Through a hole in the top of a robot's elbow a dealer can see and feel the belt that rolls the forearm, and a lid keeps the hole shut to IP40 the rest of the time. The hole is 30 × 28 mm, centred in a flat milled pad of 50 × 48 mm on an aluminium casting, with 5.5 mm of depth for threads. It carries no load beyond a leaning hand, is opened perhaps once a year, and is needed 1,500 times a year.

Nothing here needs a shaped part. A flat plate on a milled pad keeps out a 1 mm wire, which is all that IP40 asks, so there is no gasket.

I make it 48 × 47 mm, just inside the pad's edges, with corners rounded to 4 mm. That overlaps the hole by 9 mm or more on every side. Four M3 button screws on a 38 mm square fit between hole and edge, and their low heads leave little to catch on.

Steel DC01 of 1.5 mm stays flat under a hand across a 30 mm hole. It is laser-cut, deburred and painted like the casting, with no bending or tooling. A moulded lid would need a mould of its own for a part that four holes and an outline describe.

CAD program (CadQuery, mm):

```python
"""Elbow lid."""

import cadquery as cq

CLEARANCE = {3: 3.4, 4: 4.5, 5: 5.5, 6: 6.6}

result = (
    cq.Workplane("XY")
    .box(48, 47, 1.5, centered=(True, True, False))
    .edges("|Z")
    .fillet(4)
    .pushPoints([(u, v) for u in (-19, 19) for v in (-19, 19)])
    .circle(CLEARANCE[3] / 2)
    .cutThruAll()
)
```
